A wet blast cabinet has three outlets for water and glass bead: two from its sump, whose walls are 4 mm sheet, and one from a settling tank of 2 mm sheet. I want one fitting for all three, 120 a year.

Outside, each sump outlet takes a ball valve with a female G1 thread (33.25 x 2.309), 15 mm deep, a 25 mm bore and 40 mm flats. The tank's outlet takes a hose end with the same thread. Valves get changed, so there must be room for a spanner between valve and wall.

The slurry is at 40 °C and nearly without pressure. The real load is a knock: allow 300 N sideways on the valve, 100 mm out from its seat. The joint to the wall must be watertight for the life of the cabinet.

The joint to the wall has to last, so this is a weld fitting, turned from stainless 304 bar like the sheet around it.

A spigot of 32 mm, 4 mm long, drops into the wall's hole and centres the nipple. The 38 mm collar behind it stops on the outer face and takes the weld. In the 2 mm tank the spigot simply stands 2 mm proud inside.

The collar is 36 mm long. That keeps the weld's heat away from the thread and leaves room for a spanner. The G1 thread is 14 mm long with its run-out groove, so it can't bottom in a valve 15 mm deep. The bore is 25 mm, the same as the valve's, so the way neither narrows nor widens there. Only the 1 mm gap between the nipple's tip and the end of the valve's thread can hold a little bead.

The weakest section is the groove, 30 mm outside and 25 inside. A knock of 300 N x 100 mm on 1,370 mm³ gives 22 MPa.

The model, in FreeCAD:

```python
"""Drain nipple."""

import math
import FreeCAD as App
import Part
from FreeCAD import Vector

G1 = (33.25, 2.309)
THICK = 4
DRAIN_NIPPLE = (32, 38)
NIPPLE_H = 40
DRAIN_WAY = 25
DRAIN_THREAD = 14
COLLAR_CHAMFER = 0.5


def section(*corners):
    """Half the section of a round piece, through (diameter, z)."""
    points = [Vector(d / 2, 0, z) for d, z in corners]
    return Part.Face(Part.makePolygon(points + points[:1]))


def relief(thread):
    """Diameter and width of the groove in which an outside thread runs out."""
    return round(thread[0] - 1.4 * thread[1], 1), max(2, math.ceil(3 * thread[1]) / 2)


def threaded_end(thread, shoulder, tip):
    """Outline of an outside thread from its shoulder to its tip: relief, thread and chamfer."""
    d, width = relief(thread)
    chamfer = round(0.65 * thread[1], 1)
    start = shoulder + math.copysign(width, tip - shoulder)
    return [
        (d, shoulder),
        (d, start),
        (thread[0], start),
        (thread[0], tip - math.copysign(chamfer, tip - shoulder)),
        (thread[0] - 2 * chamfer, tip),
    ]


(spigot, collar), tip = DRAIN_NIPPLE, NIPPLE_H + DRAIN_THREAD
profile = section(
    (DRAIN_WAY, 0),
    (spigot, 0),
    (spigot, THICK),
    (collar, THICK),
    (collar, NIPPLE_H - COLLAR_CHAMFER),
    (collar - 2 * COLLAR_CHAMFER, NIPPLE_H),
    *threaded_end(G1, NIPPLE_H, tip),
    (DRAIN_WAY, tip),
)
nipple = profile.revolve(Vector(0, 0, 0), Vector(0, 0, 1), 360)

result = nipple
Part.show(result)
```
